The load of a vacuum lifter's suction pad hangs on four M12 bolts, each with a spring between its head, 18 across flats, and a bracket plate, and both ends of every spring need a seat, 6400 a year. The spring is 30 outside, 23.2 inside and 93 long when free, has 8.5 N/mm and should carry no more than about 400 N; above that the seats must take over, up to 920 N a bolt at three times the rated load. Measured from the bolt's axis, the lower seat stands over a 16 mm hole and the corner of a tube is 20 away.

Two jobs fall to this piece: to centre the spring, and to relieve it when the load grows too large. One shape does both at either end, which doubles the run to 6400 a year and leaves nothing to mix up. It is turned from bright free-cutting bar, pilot first.

The pilot is 22.5 high. Two of them meet when the spring has closed to 45, at (93 − 45) × 8.5 = 408 N. From there on the extra load passes through the pilots, and the spring closes no further. Even if they took all 920 N, their ring would see 920 / 214 mm² = 4 MPa.

At 21 across, the pilot leaves 1.1 a side in the spring. The flange is 30 across and 4 thick: it supports the whole coil, covers the 16 mm hole below and passes the tube's corner by 5. The bore is 13, so the bolt slides freely through the lower seat.

The part in FreeCAD (millimetres):

```python
"""Spring seat."""

import FreeCAD as App
import Part
from FreeCAD import Vector

SEAT_D = 30
SEAT_T = 4
SEAT_BORE = 13
SEAT_PILOT_D = 21
SEAT_PILOT_H = 22.5

height = SEAT_T + SEAT_PILOT_H

seat = Part.makeCylinder(SEAT_D / 2, SEAT_T)
seat = seat.fuse(Part.makeCylinder(SEAT_PILOT_D / 2, height)).removeSplitter()
seat = seat.cut(Part.makeCylinder(SEAT_BORE / 2, height + 2, Vector(0, 0, -1)))

# Outer rims of the bottom and top faces
rims = [
    e
    for e in seat.Edges
    if isinstance(e.Curve, Part.Circle)
    and e.Curve.Radius > SEAT_BORE / 2 + 0.1
    and min(abs(e.Curve.Center.z), abs(e.Curve.Center.z - height)) < 1e-4
]
seat = seat.makeChamfer(0.4, rims)

result = seat
Part.show(result)
```
